Link between a cargo hook and the swivel bearings of a flying crane. Heights are from the hook's pin.
- Hook: eye 16 mm thick, 15 mm radius, on a 16 mm pin. Its case, 36 mm thick, has a flat top 26 mm below the pin and must swing 30° either way. The pin's grip is 38 mm.
- Two taper roller bearings, 30 × 55 × 17, back to back, with inner rings at 34–51 and 57–74. A slotted M30 × 1.5 nut and a washer with a 5 mm inner tab lie above.
- A cover lies at 87.
- A 12.4 mm slip ring enters from the top on the axis, and its 3 mm lead must come out above the hook's eye.
- Load: 8.44 kN, applied 74 mm below the pin, up to 30° from vertical in any direction.
- Ten a year; outdoors.

A swing along the pin loads the fork hardest, as the hook cannot turn that way. It tips the eye against the lower edge of one prong, 46 mm below the slot's root. The sideways part, 4.2 kN, then gives 194 N m, about 400 MPa in a prong 10 mm thick. The other 55 mm of the load's 74 mm lever, 232 N m, become push and pull of about 8 kN in the two prongs, some 25 MPa more. That calls for 42CrMo4, quenched and tempered, which yields at 650 MPa in this size, and I would still proof-load the first one.

The body is turned to 44 mm and milled to 38 mm across flats, with an 18 mm slot for the 16 mm eye. The slot runs 12 mm past the top of the eye, so the lead can leave there. A 13 mm bore takes lead and slip ring.

An 8 mm chamfer at the lower end is needed for the swing. At 30° a square corner would reach 26.5 mm toward the hook's case, which lies at 26 mm.

The shank is 30.02 mm for a press fit in the inner rings, with a relief under the thread and a keyway for the washer's tab.

A swinging load can start a crack at a sharp inner corner, and the shoulder alone bears 456 N m, about 180 MPa before the corner's own effect. So the slot's root and the flats' upper ends have corner radii of 2 mm and the shoulder one of 0.8 mm, which the inner ring's 1 mm corner clears.

CAD program (build123d, mm):

```python
"""Swivel fork. z = 0 is its lower end, 19 mm below the hook's pin; SWIVEL_Z, CUP_ZS, PIN_Z and FORK_Z are heights in the whole crane."""

from build123d import *

TAPER_BORE = 30
TAPER_W = 17
SHANK_SEAT = 30.02
SWIVEL_Z = 170
SWIVEL_SHOULDER = (15, 21)
CUP_ZS = [SWIVEL_Z + z for z in SWIVEL_SHOULDER]
PIN_Z, FORK_D, FORK_FLATS, FORK_SLOT, FORK_DEPTH, FORK_NOSE, PIN_D, PIN_AT = 134, 44, 38, 18, 46, 8, 16, 19
FORK_Z = PIN_Z - PIN_AT
FORK_L = CUP_ZS[0] - TAPER_W - FORK_Z
SHANK_L = 51
SHANK_THREAD = 11
SHANK_BORE = 13
SHANK_RELIEF = (27.7, 3)
FORK_R, SHOULDER_R = 2, 0.8  # a swinging load can start a crack at a sharp inner corner
SWIVEL_KEYWAY = (5, 12.5)


def chamfered(profile):
    """Corners (radius, z) or (radius, z, chamfer) as a plain polygon."""
    points = []
    for k, (r, z, *cut) in enumerate(profile):
        if not cut:
            points.append((r, z))
            continue
        for other in (profile[k - 1], profile[(k + 1) % len(profile)]):
            step = (Vector(other[:2]) - Vector(r, z)).normalized() * cut[0]
            points.append((r + step.X, z + step.Y))
    return points


def half_section(profile):
    return Plane.XZ * Face(Wire.make_polygon(chamfered(profile)))


def relief(d, groove, z):
    """The corners of a thread's relief that ends at z."""
    across, wide = groove
    return [(d / 2, z - wide), (across / 2, z - wide), (across / 2, z), (d / 2, z)]


def keyway(size, top, length):
    """Its floor, as an end mill leaves it, for the tab of a lock nut's washer."""
    width, floor = size
    with BuildSketch(Plane.YZ.offset(floor)) as slot:
        with Locations((0, top)):
            SlotCenterToCenter(2 * length, width, rotation=90)
    return slot.sketch


SHANK_TOP = FORK_L + SHANK_L
KEYWAY_L = SHANK_THREAD + 1
FORK_PROFILE = [
    (SHANK_BORE / 2, 0), (FORK_D / 2, 0, FORK_NOSE), (FORK_D / 2, FORK_L, 1), (SHANK_SEAT / 2, FORK_L),
    *relief(SHANK_SEAT, SHANK_RELIEF, SHANK_TOP - SHANK_THREAD)[:3], (TAPER_BORE / 2, SHANK_TOP - SHANK_THREAD),
    (TAPER_BORE / 2, SHANK_TOP, 1.2), (SHANK_BORE / 2, SHANK_TOP)]

with BuildPart() as fork:
    revolve(half_section(FORK_PROFILE), Axis.Z)
    shoulder = fork.edges().filter_by(GeomType.CIRCLE).filter_by_position(Axis.Z, FORK_L - 0.1, FORK_L + 0.1)
    fillet(shoulder.sort_by(SortBy.LENGTH)[0], SHOULDER_R)
    with BuildSketch(Plane.YZ):  # the slot, and a flat to either side
        with GridLocations((FORK_FLATS + FORK_SLOT) / 2, 0, 3, 1):
            RectangleRounded(FORK_SLOT, 2 * FORK_DEPTH, FORK_R)
    extrude(amount=FORK_D, both=True, mode=Mode.SUBTRACT)
    with Locations(Plane.XZ):
        with Locations((0, PIN_AT)):
            Hole(PIN_D / 2)
    extrude(keyway(SWIVEL_KEYWAY, SHANK_TOP, KEYWAY_L), SWIVEL_KEYWAY[0], mode=Mode.SUBTRACT)

result = fork.part
```
